Design the shaft that carries one driven wheel of a skid-steered mower and takes its torque from a gearbox. Measure outward from the inboard face of the inner bearing (0 mm).

1. Two ball bearings 25 x 52 x 15 at 0 to 15 and 60 to 75 mm, with a loose spacer between their inner rings. The rings turn against the load.
2. A loose seal sleeve, bore 25.1, from 75 to 87 mm.
3. A wheel hub, bore 25, from 87 to 111 mm, with a key 8 x 7 x 20 centred at 97.5 mm. A cap on its outer face is to clamp the whole row.
4. A gearbox with a hollow shaft, bore 18, from −48 to −16 mm, with a key 6 x 6 x 25 centred at −31 mm.
5. Torque 70 N m at peak. At the tyre, centred at 107 mm, 670 N upward and 530 N sideways at 170 mm radius.

Wet grass outside the seal. 800 a year.

Side force and weight bend the shaft by 530 x 0.17 + 670 x 0.02 = 103 N m where the hub's keyway begins. With the keyway cut out, the 25 mm section sees about 83 MPa, or 94 together with the torque. In the 18 mm stub, 70 N m gives about 69 MPa of torsion. C45 yields at about 300 MPa or more. But the shaft turns under its load, so the bending reverses at every turn, and fatigue sets the limit. The keyway's end about doubles the 83 MPa, to 166. C45 bears about 200 for good: half its strength of 580 MPa, less 30% for surface and size. So it needs no hardening, though the margin is only 1.2. It is turned from bar, the bearing seat is ground to k5 (25.002 to 25.011 mm), the two keyways are milled, and the steel is oiled.

A 31 mm collar from −12 to 0 mm is the fixed stop. Everything outboard of it is pressed against it by one M10 screw in the shaft's end, threaded 21 mm deep. The shaft ends at 110 mm, 1 mm inside the hub's face, so the cap bears on the hub and not on the shaft.

The bearing seat is 25.01 mm, a light press, because a loose ring that turns against its load would creep. Beyond the bearings it drops to 24.97 mm, so that sleeve and hub slide on by hand.

CAD program (build123d, mm):

```python
"""Axle. z points outward along the shaft; the brief's 0 mm lies at z = 286."""

import math
from build123d import *

BEARING_BORE = 25
BEARING_W = 15
BEARING_X = (286, 346)
HUB_X = (366, 373, 397, 400)
STUB_D, STUB_X, COLLAR_D = 18, (240, 274), 31  # the axle's end in the gearbox
HUB_KEY = (8, 7, 20, 4, 3.3)  # DIN 6885: width, height, length, shaft and hub depth
STUB_KEY = (6, 6, 25, 3.5, 2.8)
HUB_KEY_X, STUB_KEY_X = 383.5, 255
PITCH = {3: 0.5, 4: 0.7, 5: 0.8, 6: 1, 8: 1.25, 10: 1.5}
CORE = {3: 2.5, 4: 3.3, 5: 4.2, 6: 5, 8: 6.8, 10: 8.5}
AXLE_TAP = (10, 21)


def tan(degrees):
    return math.tan(math.radians(degrees))


def facing(origin, normal, x_dir=(1, 0, 0), out=0):
    return Plane(origin, x_dir, normal).offset(out)


def turned(profile, mode=Mode.ADD):
    """Revolves a closed list of (radius, z) about the z axis."""
    with BuildSketch(Plane.XZ) as section:
        Polygon(*profile, align=None)
    revolve(section.sketch, Axis.Z, mode=mode)


def tapped_hole(tap, z, way=-1, spots=((0, 0),)):
    """A blind thread from the face at z. The drill goes three pitches deeper, and ends in its point."""
    d, depth = tap
    core, drilled = CORE[d] / 2, depth + 3 * PITCH[d]
    with BuildPart(mode=Mode.PRIVATE) as tool:
        turned([(r, z + way * h) for r, h in ((0, 0), (d / 2, 0), (d / 2, depth), (core, depth), (core, drilled), (0, drilled + core / tan(59)))])
    with Locations(*spots):
        add(tool.part, mode=Mode.SUBTRACT)


def key_seat(d, key, z):
    return facing((d / 2 - key[3], 0, z), (1, 0, 0), (0, 0, 1))


def shaft_keyway(d, key, z):
    with BuildSketch(key_seat(d, key, z)) as outline:
        SlotOverall(key[2], key[0])
    extrude(outline.sketch, amount=key[1], mode=Mode.SUBTRACT)


def axle_profile():
    """The inner rings turn against the load, and are pressed on (k5); sleeve and hub slide on."""
    stub, collar, end = STUB_D / 2 - 0.01, COLLAR_D / 2, HUB_X[2] - 1
    seat, r, step = BEARING_BORE / 2 + 0.005, BEARING_BORE / 2 - 0.015, BEARING_X[1] + BEARING_W
    return [(stub - 1, STUB_X[0]), (stub, STUB_X[0] + 1), (stub, STUB_X[1]), (collar - 0.5, STUB_X[1]), (collar, STUB_X[1] + 0.5),
            (collar, BEARING_X[0]), (seat, BEARING_X[0]), (seat, step), (r, step + 1), (r, end - 1), (r - 1, end)]


profile = axle_profile()
with BuildPart() as axle:
    turned([(0, STUB_X[0]), *profile, (0, profile[-1][1])])
    tapped_hole(AXLE_TAP, profile[-1][1])
    shaft_keyway(BEARING_BORE, HUB_KEY, HUB_KEY_X)
    shaft_keyway(STUB_D, STUB_KEY, STUB_KEY_X)

result = axle.part
```
